On a linear axis, 2,000 a year, this part carries a 25 kg platen on four V-rollers. Heights count from the rail's underside, widths from its middle. The rollers, 22 mm across, stand 41 mm fore and aft and 33.5 mm to each side, with seats 46.5 high. One side has 6 mm studs with M6 threads; on the other, 14 mm square steel blocks, sunk 4.5 mm, must shift 0.6 mm either way and be locked by M6 nuts, all from outside. Between them run rail lips 47 high, 1.5 mm thick round 10 mm guide shafts at 19 mm, 40.5 high, and a belt with two end clamps, 46.6 mm wide and 60 high, whose 28 mm wide tails rest at 47.7. Each clamp pulls with up to 515 N on M4 screws at 19 mm, 54.5 high. End caps use M4 at 32 mm, 53.5 high; the platen uses M6 at 36 x 68 mm. The table may be 75 high and 120 wide.

Most of the shape runs lengthwise: the tunnel over the belt, the vaults over the rail's lips, the ledges and the skirts. An extrusion in 6063-T6 gives all of it, sawn to 110 mm. The table comes out 66 high and 100 wide.

A pocket 47.2 mm wide is milled into each end for a belt clamp. The 39 mm left between the pockets takes the tension screws, 16 mm of thread each. Ledges 1.6 mm thick hold up the clamps' tails. Over the pockets the table is 6 mm thick, or 4.8 mm in its shallow middle band.

The fixed studs get reamed seats, 6.03 mm across and 6 mm deep, which set the rollers' positions. The sliding blocks get pockets of 14.2 x 15.2 mm, so they are guided one way and free by 0.6 mm the other. M3 screws through the side push them. Their nuts sit in 16.5 mm wells, on 2.5 mm of metal with a slot for the stud.

The part in FreeCAD (millimetres):

```python
"""Carriage. Built about its middle, at its height over the rail."""

import math

import FreeCAD as App
import Part
from FreeCAD import Vector

FLUTE_R, FLUTE_DEPTH, FLUTE_PITCH = 0.5, 0.3, 1.5   # fine grooves along the carriage's sides
DIE_R = 0.4                                  # least corner radius of an extrusion
EDGE, LEAD_IN = 0.4, 0.3                     # broken edges; lead-ins on small seats
POINT = 140                                  # drill points
PITCH = {3: 0.5, 4: 0.7, 5: 0.8, 6: 1.0}     # ISO metric coarse threads
CORE = {3: 2.5, 4: 3.3, 5: 4.2, 6: 5.0}
GUIDE_Y = 19
SLOT_M3 = (3.3, 1.4, 5.8, 2.5)               # T-slot for DIN 562 M3 square nuts: mouth, lip, width and depth behind it
TABLE_L, TABLE_W, TABLE_Z, TABLE_R = 110, 100, 66, 3
BAND_Y, BAND_SLOPE, BAND_DEPTH = 16.5, 2, 1.2
SKIRT_Z, SKIRT_T = 29.5, 4
SIDE_SLOT_Z, SIDE_FLUTES, SIDE_FLUTE_Z = 56.5, 7, 37.5
FLAG_Z = (34, 42)
LOAD_X, LOAD_Y, CORNER_X, CORNER_Y, TABLE_TAP = 18, 34, 51, 40, 10
UNDER_Z = 46.5
TUNNEL_Y, ROOF_Z, VAULT_Z = 14.3, 60, 47.7   # the tunnel over the belt, and the vaults over the rail's lips
LEDGE_Y, LEDGE_Z, LEDGE_T = 12.2, 47.7, 1.6  # the belt clamps' tails slide on these
POCKET_X, POCKET_Y, POCKET_R = 19.5, 23.6, 3.2   # a pocket at each end takes a clamp's head
WELL_D, WELL_Z = 16.5, 53.5
PRELOAD_Z = 48.8
ROLLER_REACH = 14.5                          # from its axis to the guide shaft's
ROLLER_X, ROLLER_Y = 41, GUIDE_Y + ROLLER_REACH
STUD_D = 6
STUD_PLAY = 0.03
PILOT_DEPTH = 6                              # reamed seats of the fixed studs
SLIDER_W = 14
SLIDER_T = 4.5
SLIDER_PLAY = 0.2
SLIDER_TRAVEL = 0.6
STUD_SLOT_W = 6.4
TENSION_Y = 19
TENSION_Z = 54.5
TENSION_TAP = 16
CAP_SCREW_Y = 32
CAP_SCREW_Z = 53.5
CAP_TAP = 6.6
CAP_DRILL = 7.8
SIDES = (-1, 1)


def drill_depth(size, tap_depth):
    """A blind tapped hole is drilled three pitches deeper than its thread."""
    return tap_depth + 3 * PITCH[size]


def turned(*points):
    """A solid turned about Z from a profile of points (radius, z)."""
    profile = [Vector(r, 0, z) for r, z in points]
    return Part.Face(Part.makePolygon(profile + profile[:1])).revolve(Vector(0, 0, 0), Vector(0, 0, 1), 360)


def drilled(d, depth, mouth, top_d, top_depth):
    """What a drill takes out below z = 0, with its point; top_d and top_depth: a thread or reamed length; mouth: its countersink."""
    r, top = d / 2, top_d / 2
    return turned((0, mouth), (top + 2 * mouth, mouth), (top, -mouth), (top, -top_depth), (r, -top_depth),
                  (r, -depth), (0, -depth - r / math.tan(math.radians(POINT / 2))))


def tapped(size, depth):
    """A blind tapped hole, countersunk at its mouth."""
    return drilled(CORE[size], drill_depth(size, depth), EDGE, size, depth)


def countersunk(r, sink_r, depth):
    """A flat-bottomed hole below z = 0 with a 90 degree countersink."""
    return turned((0, 0), (sink_r, 0), (r, r - sink_r), (r, -depth), (0, -depth))


def rounded(*corners):
    """A face through corners (u, v, radius)."""
    points = [Vector(u, v, 0) for u, v, _ in corners]
    arcs = []
    for k, (_, _, r) in enumerate(corners):
        corner = points[k]
        back = (points[k - 1] - corner).normalize()
        ahead = (points[(k + 1) % len(points)] - corner).normalize()
        half = back.getAngle(ahead) / 2
        reach = r / math.tan(half)
        middle = corner + (back + ahead).normalize() * (r / math.sin(half) - r)
        arcs.append((corner + back * reach, middle, corner + ahead * reach))
    edges = []
    for arc, following in zip(arcs, arcs[1:] + arcs[:1]):
        edges.append(Part.Arc(*arc).toShape())
        edges.append(Part.LineSegment(arc[2], following[0]).toShape())
    return Part.Face(Part.Wire(edges))


def rounded_rectangle(length, width, r):
    u, v = length / 2, width / 2
    return rounded((-u, -v, r), (u, -v, r), (u, v, r), (-u, v, r))


def t_slot(side_y, z, mouth, lip, width, depth):
    """The section of a T-slot that opens at side_y toward +u."""
    upper = [(side_y, mouth / 2), (side_y - lip, mouth / 2),
             (side_y - lip, width / 2), (side_y - lip - depth, width / 2)]
    return [(u, z - v, DIE_R) for u, v in upper] + [(u, z + v, DIE_R) for u, v in reversed(upper)]


def flutes(count, middle):
    return [middle + (k - (count - 1) / 2) * FLUTE_PITCH for k in range(count)]


def end_plane(x, way):
    """A plane on an end face, with its normal pointing out along X."""
    return App.Placement(Vector(x, 0, 0), App.Rotation(Vector(0, way, 0), Vector(0, 0, 1), Vector(way, 0, 0)))


def side_plane(y, way):
    """A plane on a side face, with its normal pointing out along Y."""
    return App.Placement(Vector(0, y, 0), App.Rotation(Vector(-way, 0, 0), Vector(0, 0, 1), Vector(0, way, 0)))


def placed(tool, plane, points):
    """Copies of a tool at points (u, v) of a plane."""
    return [tool.transformed((plane * App.Placement(Vector(u, v, 0), App.Rotation())).toMatrix()) for u, v in points]


def carriage_section():
    side = TABLE_W / 2
    half = [(TUNNEL_Y, ROOF_Z, 1), (TUNNEL_Y, LEDGE_Z, DIE_R), (LEDGE_Y, LEDGE_Z, DIE_R), (LEDGE_Y, LEDGE_Z - LEDGE_T, DIE_R),
            (TUNNEL_Y, LEDGE_Z - LEDGE_T, 1), (GUIDE_Y - 2, VAULT_Z, 1), (GUIDE_Y + 3, VAULT_Z, 1), (GUIDE_Y + 4, UNDER_Z, 1),
            (side - SKIRT_T, UNDER_Z, 1), (side - SKIRT_T, SKIRT_Z, DIE_R), (side, SKIRT_Z, DIE_R),
            *t_slot(side, SIDE_SLOT_Z, *SLOT_M3),
            (side, TABLE_Z, TABLE_R), (BAND_Y, TABLE_Z, 1), (BAND_Y - BAND_SLOPE, TABLE_Z - BAND_DEPTH, 1)]
    return rounded(*half, *[(-u, v, r) for u, v, r in reversed(half)])


WELLS = [(way * ROLLER_X, -ROLLER_Y) for way in SIDES]
FIXED_STUDS = [(way * ROLLER_X, ROLLER_Y) for way in SIDES]
LOAD_HOLES = [(a * LOAD_X, b * LOAD_Y) for a in SIDES for b in SIDES]
CORNER_HOLES = [(a * CORNER_X, b * CORNER_Y) for a in SIDES for b in SIDES]
KEY_HOLES = [(way * TENSION_Y, TENSION_Z) for way in SIDES]
SLIDER_SEAT_Z = UNDER_Z + SLIDER_T
SLIDER_POCKET = (SLIDER_W + SLIDER_PLAY, SLIDER_W + 2 * SLIDER_TRAVEL)
PRELOAD_WALL = TABLE_W / 2 - ROLLER_Y - SLIDER_POCKET[1] / 2

carriage = carriage_section().extrude(Vector(0, 0, TABLE_L)).transformed(end_plane(-TABLE_L / 2, 1).toMatrix())

tools = []
for way in SIDES:
    for z in flutes(SIDE_FLUTES, SIDE_FLUTE_Z):
        start = Vector(-TABLE_L / 2, way * (TABLE_W / 2 + FLUTE_R - FLUTE_DEPTH), z)
        tools.append(Part.makeCylinder(FLUTE_R, TABLE_L, start, Vector(1, 0, 0)))

table = App.Placement(Vector(0, 0, TABLE_Z), App.Rotation())
tools += placed(tapped(6, TABLE_TAP), table, LOAD_HOLES)
tools += placed(tapped(5, TABLE_TAP), table, CORNER_HOLES)
tools += placed(countersunk(STUD_D / 2, STUD_D / 2 + EDGE, TABLE_Z - UNDER_Z), table, FIXED_STUDS)
tools += placed(countersunk(WELL_D / 2, WELL_D / 2 + EDGE, TABLE_Z - WELL_Z), table, WELLS)

# The underside faces down, so its v runs along -Y
underside = App.Placement(Vector(0, 0, UNDER_Z), App.Rotation(Vector(1, 0, 0), 180))
tools += placed(countersunk((STUD_D + STUD_PLAY) / 2, STUD_D / 2 + LEAD_IN, PILOT_DEPTH),
                underside, [(x, -y) for x, y in FIXED_STUDS])

# Under each well, the pocket of a roller slider and the slot for its stud
pocket = rounded_rectangle(*SLIDER_POCKET, POCKET_R)
pocket_rim = rounded_rectangle(SLIDER_POCKET[0] + 2 * EDGE, SLIDER_POCKET[1] + 2 * EDGE, POCKET_R + EDGE)
pocket_edge = Part.makeLoft([pocket_rim.OuterWire, pocket.translated(Vector(0, 0, EDGE)).OuterWire], True, True)
r, t = STUD_SLOT_W / 2, SLIDER_TRAVEL
stud_slot = Part.Face(Part.Wire([
    Part.Arc(Vector(r, t, 0), Vector(0, t + r, 0), Vector(-r, t, 0)).toShape(),
    Part.LineSegment(Vector(-r, t, 0), Vector(-r, -t, 0)).toShape(),
    Part.Arc(Vector(-r, -t, 0), Vector(0, -t - r, 0), Vector(r, -t, 0)).toShape(),
    Part.LineSegment(Vector(r, -t, 0), Vector(r, t, 0)).toShape(),
]))
for x, y in WELLS:
    tools.append(pocket.extrude(Vector(0, 0, SLIDER_T)).translated(Vector(x, y, UNDER_Z)))
    tools.append(pocket_edge.translated(Vector(x, y, UNDER_Z)))
    tools.append(stud_slot.extrude(Vector(0, 0, WELL_Z - SLIDER_SEAT_Z)).translated(Vector(x, y, SLIDER_SEAT_Z)))

# Pockets of the belt clamps; the tension screws go into the metal between them
clamp_pocket = rounded_rectangle(TABLE_L - 2 * POCKET_X, 2 * POCKET_Y, POCKET_R).extrude(Vector(0, 0, ROOF_Z - SKIRT_Z))
for way in SIDES:
    tools.append(clamp_pocket.translated(Vector(way * TABLE_L / 2, 0, SKIRT_Z)))
for way in SIDES:
    tools += placed(tapped(4, TENSION_TAP), end_plane(way * POCKET_X, way), KEY_HOLES)
    tools += placed(drilled(CORE[4], CAP_DRILL, EDGE, 4, CAP_TAP),
                    end_plane(way * TABLE_L / 2, way), [(s * CAP_SCREW_Y, CAP_SCREW_Z) for s in SIDES])
    tools += placed(countersunk(3 / 2, 3 / 2 + EDGE, SKIRT_T),
                    side_plane(way * TABLE_W / 2, way), [(0, z) for z in FLAG_Z])
tools += placed(countersunk(3 / 2, 3 / 2 + EDGE, PRELOAD_WALL),
                side_plane(-TABLE_W / 2, -1), [(x, PRELOAD_Z) for x, _ in WELLS])

for tool in tools:
    carriage = carriage.cut(tool)

result = carriage.removeSplitter()
Part.show(result)
```
